Side wall of the pod at the tip of a survey quadcopter's arm. It keeps weather off a speed controller and carries the tip lamp, but no lift. 480 a year, with no money for mould tools.

From the point where rotor and tube axes cross, x outward, z up, mm:
- Plates above and below at z ±11.5, each 73 × 34 with 7 × 5.5 corner bevels.
- The 20 arm tube enters along x from inboard.
- Inside: a clamp 30 wide from x −28.5 to −15, with a nose that narrows to 10 at x −34, posts of 5 diameter at (25.5,±12.3), and a 28 × 14 controller at x 4.
- Lamp board, 18 × 1.6, faces outward and is wired from inside. Its cap has an 18.2 spigot, 3 long, and a 27 rim seated at x 43.5.
- Three motor leads go down through a 13.8 × 9.8 slot, long side across, at x 27 in the 1.5 lower plate. They mustn't touch its edge.

A closed wall with a round neck and a lead guide, without mould money, points to printing in nylon powder. PA12 is tough enough for knocks, and the open top and bottom let the powder out.

The outline follows the plates. Walls of 1.8 mm leave 30.4 mm inside, so the clamp has 0.2 mm on each side. The tube passes a 20.4 mm hole in the inboard end.

At the outer end a neck widens from 22 to 26 mm, just under the cap's rim. Its 18.4 mm bore takes the lamp board and then the spigot. The board lies on a ledge round a 15 mm hole, through which its wires come.

For the motor leads the shell has its own 11 × 7 mm guide with a 1.2 mm wall. It reaches down through the plate's slot, flush with the underside, so the leads touch nylon and never the cut metal edge.

The part in build123d (millimetres):

```python
"""Pod shell."""

from build123d import *

SHEET = 1.5
PLAY = 0.2
TUBE_D = 20
POD_L, POD_W, POD_H, POD_BEVEL, POD_WALL = 73, 34, 23, (7, 5.5), 1.8
CLAMP_X = (-28.5, -15)
NECK_D, NECK_END_D, NECK_BORE, NECK_END = 22, 26, 18.4, 43.5
CAP_BORE = 15
PHASE_SLOT_X, PHASE_SLOT, LINER = 27, (11, 7), 1.2  # way of the motor's leads, and the nylon wall that lines it
UNDER = (Align.CENTER, Align.CENTER, Align.MAX)


def rounded(corners):
    """A polygon through (x, y) or (x, y, corner radius)."""
    with BuildSketch() as outline:
        Polygon(*[c[:2] for c in corners], align=None)
        for x, y, *radius in corners:
            if radius:
                fillet(outline.vertices().sort_by_distance((x, y, 0))[0], radius[0])
    return outline.sketch


def symmetric(half):
    """The corners on +x, then their mirror images."""
    return half + [(-x, *rest) for x, *rest in reversed(half)]


def pod_plan(inset=0):
    x, y, (dx, dy) = POD_L / 2 - inset, POD_W / 2 - inset, POD_BEVEL
    dx, dy = dx - inset * 0.65, dy - inset * 0.5
    return rounded(symmetric([(x - dx, -y, 2), (x, dy - y, 2), (x, y - dy, 2), (x - dx, y, 2)]))


with BuildPart() as shell:
    extrude(pod_plan(), POD_H / 2, both=True)
    extrude(pod_plan(POD_WALL), POD_H / 2, both=True, mode=Mode.SUBTRACT)
    with Locations((POD_L / 2 - 1, 0, -POD_H / 2)):
        Box(POD_L / 2 - 1 - PHASE_SLOT_X, PHASE_SLOT[0] + 2 * LINER, LINER, align=(Align.MAX, Align.CENTER, Align.MIN))
    for wall, mode in ((LINER, Mode.ADD), (0, Mode.SUBTRACT)):
        with BuildSketch(Plane.XY.offset(-POD_H / 2 + LINER)):
            with Locations((PHASE_SLOT_X, 0)):
                SlotOverall(*(size + 2 * wall for size in PHASE_SLOT), rotation=90)
        extrude(amount=-LINER - SHEET, mode=mode)
    with Locations(Plane.YZ.offset(NECK_END)):
        Cone(NECK_D / 2, NECK_END_D / 2, NECK_END - POD_L / 2 + 1.2, align=UNDER)
        Cylinder(NECK_BORE / 2, NECK_END - POD_L / 2, align=UNDER, mode=Mode.SUBTRACT)  # the lamp board lies on its floor
        Cylinder(CAP_BORE / 2, NECK_END, align=UNDER, mode=Mode.SUBTRACT)
    with Locations(Plane.YZ.offset(CLAMP_X[0])):
        Cylinder(TUBE_D / 2 + PLAY, POD_L, align=UNDER, mode=Mode.SUBTRACT)

result = shell.part
```
